When the panel warms up, the main strips of our overload relay push a lever nose 0.0228 mm/K to the right without any overload. We want a part on the release lever that moves out of the nose's way by about 90% of that, with no power.

Measured from the release lever's hinge axis, the nose touches this part's left face 3.4 mm to the left and 16 mm down. The nose is 3 mm wide, centred on the lever. The lever's plastic can grip the part from 10.5 mm above the axis upward. Between the two, the hinge's hub has a radius of 2.1 mm. Across the width there is a moving link 3.15 mm to the front and a wall 6.5 mm to the rear.

The nose presses with up to 4.4 N. Calibration removes a steady offset of up to 0.54 mm either way, but not a drift. Yearly need: 100,000.

A bimetal strip hanging from the lever gives the movement by itself. From its grip to the nose it is 10.5 + 16 = 26.5 mm long. With 0.7 mm thickness and a bending constant of 20.8 × 10⁻⁶ per K, it moves 20.8 × 10⁻⁶ × 26.5² / 0.7 = 0.0209 mm/K, which is 92% of the drift.

It is 8 mm wide at the grip and tapers to 2.5 mm at the tip, where there is little bending. At 4.4 N the 6 mm neck at the grip sees 117 N mm / 0.49 mm³ = 240 MPa. The strip also flexes 0.7 to 0.9 mm under the nose (at 170 to 135 GPa), which is more than the 0.54 mm that calibration can take up. A flat strip would therefore miss its place by 0.2 to 0.4 mm, and the relay would trip late. So the strip has a set of 2.4° toward the nose, bent at the grip: this brings the free tip 26.5 × tan 2.4° = 1.1 mm to the left, enough for the flexing and some play. What the play leaves of the other 0.2 to 0.4 mm, calibration takes up.

The strip passes 1.0 mm outside the hinge's hub when free, and 0.9 mm when the nose presses with 4.4 N. Its top end is a dovetail, 6 mm wide at the neck and 7 mm at the end, so that plastic moulded round it cannot let it slip out. It is stamped from strip and bent in the same die.

The part in FreeCAD (millimetres):

```python
"""Compensator."""

import FreeCAD as App
import Part
from FreeCAD import Vector

COMPENSATOR_X, COMPENSATOR_T, COMPENSATOR_ROOT = -3.4, 0.7, 10.5
COMPENSATOR_SET = 2.4  # degrees toward the nose when free: takes up the play and the strip's own flexing


def across(points, xs):
    """Extrudes a (y, z) outline along x."""
    corners = [Vector(xs[0], y, z) for y, z in points]
    face = Part.Face(Part.makePolygon(corners + corners[:1]))
    return face.extrude(Vector(xs[1] - xs[0], 0, 0))


def compensator_outline():
    """As (y, z) from the release lever's hinge; the dovetailed tang is moulded in."""
    root = COMPENSATOR_ROOT
    return [(-0.8, -16.8), (1.7, -16.8), (6, -5), (6, root), (5, root), (5.5, root + 2.4), (-1.5, root + 2.4), (-1, root), (-2, root), (-2, -5)]


def bent_strip():
    """The strip before its outline is cut: straight in the grip, and leaning toward the nose below it."""
    left, right, root = COMPENSATOR_X, COMPENSATOR_X + COMPENSATOR_T, COMPENSATOR_ROOT
    end = App.Rotation(Vector(0, 1, 0), COMPENSATOR_SET).multVec(Vector(0, 0, -30))
    section = [(right, root + 5), (right, root), (right + end.x, root + end.z),
               (left + end.x, root + end.z), (left, root), (left, root + 5)]
    corners = [Vector(x, -5, z) for x, z in section]
    face = Part.Face(Part.makePolygon(corners + corners[:1]))
    return face.extrude(Vector(0, 15, 0))


compensator = across(compensator_outline(), (COMPENSATOR_X - 3, 0)).common(bent_strip()).Solids[0]

result = compensator
Part.show(result)
```
